Two gears of a steering servo spin on one fixed pin, one above the other. Heights are from the pin's foot.

- Lower bush: bore 2.50 mm, from 0 to 1.6. The pin must be fast in it.
- Gears: hardened bores of 2.50 that can't be ground, together reaching from 1.65 to 10.15. They turn at up to 5,650 and 481 rpm, greased.
- Upper bush: bore 2.47, from 10.2 to 11.9, sitting in a cover that is lifted off for service. There is free room up to 12.5.
- Side load at stall: 229 N at 6.55 and 97 N at 9.95, in the same direction.
- Dusty surroundings, −10 to +60 °C.
- Quantity: 5,000 a year.

The two loads put (229 × 5.75 + 97 × 9.15) / 10.25 = 215 N on the upper bush and, with the radial push of the teeth, 116 N on the lower. Spread along the upper gear's bore, they bend a 2.47 mm pin with 300 to 380 MPa, depending on how firmly the bushes hold it. Hardened 420 stainless bears that, and its hard surface suits gears running on it. The pin is turned, hardened and ground.

Since the gears' bores can't be ground, the running fit is made on the pin: 2.47 in 2.50. The lowest 1.5 mm is left at 2.52, a 0.02 press in the lower bush. The tip keeps the running diameter, so the cover's bush slides on and off it.

The length is 12.4. The 0.3 chamfer at the tip then lies wholly beyond the upper bush, which bears on the full diameter.

The part in FreeCAD (millimetres):

```python
"""Centre pin. At stall it takes 215 N at the upper bush and 116 N at the lower, and bends with 300 to 380 MPa."""

import FreeCAD as App
import Part
from FreeCAD import Vector

MOTOR_Z = 23.2
CENTRE_PIN_D = 2.47
CENTRE_FOOT_D = 2.52
CENTRE_FOOT_L = 1.5
PIN_TOP_Z = 35.6
EDGE = 0.15
LEAD_IN = 0.3


def edges_at(shape, z):
    return [e for e in shape.Edges if abs(e.CenterOfMass.z - z) < 1e-4]


d = CENTRE_PIN_D
length = PIN_TOP_Z - MOTOR_Z
foot_d = CENTRE_FOOT_D
foot_l = CENTRE_FOOT_L

pin = Part.makeCylinder(d / 2, length)
foot = Part.makeCylinder(foot_d / 2, foot_l)
part = pin.fuse(foot).removeSplitter()
part = part.makeChamfer(EDGE, edges_at(part, 0))
part = part.makeChamfer(LEAD_IN, edges_at(part, length))

result = part
Part.show(result)
```
